I need the upright backbone of a folding electric golf trolley. It ties the wheel frame at the bottom to the folding mast at the top. Heights are from the ground, with the trolley folded.

- Two 3 mm steel frame plates stand 40 mm apart, one on each side of it, and reach up to 169 mm.
- The mast's steel bracket sits on top, with its underside at 536 mm.
- The body shell mounts on the front face with M5 screws at 85, 215, 350 and 480 mm.
- A bag cradle mounts on the rear face with two M5 screws, 18 mm apart, at 280 mm.
- Front and rear mounting faces are 20 mm apart.

The worst load is a 100 N push on the handle, fore and aft, at a height of 1,100 mm. It works outdoors on wet grass. There is no access to the inside once it's built. We make 3,000 a year.

The neighbours ask for 40 mm between side plates and 20 mm between mounting faces, which is a standard box tube. I use 40 × 20 × 1.5 mm in S355, sawn to length and drilled, so it needs no die and welds directly to plates and bracket.

The weakest section is at the two cradle holes. The push gives 100 N × (1,100 − 280) mm = 82 N·m there. With both holes taken out, about 750 mm³ remains, so the stress is about 110 MPa, a third of the yield.

The tube runs from 20 to 536 mm. Its lower 149 mm lies between the plates, which leaves room for long welds.

A 1.5 mm wall is too thin for M5 threads and the inside can't be reached, so the six holes are 7 mm, for blind rivet nuts. They are countersunk to 9 mm so that the heads lie flush under shell and cradle. Zinc flake under powder, applied after welding, protects it.

The part in CadQuery (millimetres):

```python
"""Spine."""

import cadquery as cq

SIDES = (-1, 1)  # left, right
SPINE_W = 40
SPINE_D = 20
SPINE_WALL = 1.5
SPINE_Z = (20, 536)
SHELL_BOLTS = (85, 215, 350, 480)
MAST_R = 3
LOWER_CRADLE_Z, CRADLE_BOLT_X = 280, 9

RIVET_NUT_D, RIVET_NUT_HEAD = 7, 9  # M5, countersunk

tube = (
    cq.Workplane("XY", origin=(0, 0, SPINE_Z[0]))
    .rect(SPINE_W, SPINE_D)
    .extrude(SPINE_Z[1] - SPINE_Z[0])
    .edges("|Z")
    .fillet(MAST_R)
    .faces("<Z or >Z")
    .shell(-SPINE_WALL)
)

spine = (
    tube
    .copyWorkplane(cq.Workplane("XZ", origin=(0, -SPINE_D / 2, 0)))
    .pushPoints([(0, z) for z in SHELL_BOLTS])
    .cskHole(RIVET_NUT_D, RIVET_NUT_HEAD, 90, depth=SPINE_WALL)
    .copyWorkplane(cq.Workplane("ZX", origin=(0, SPINE_D / 2, 0)))
    .pushPoints([(LOWER_CRADLE_Z, s * CRADLE_BOLT_X) for s in SIDES])
    .cskHole(RIVET_NUT_D, RIVET_NUT_HEAD, 90, depth=SPINE_WALL)
)

result = spine
```
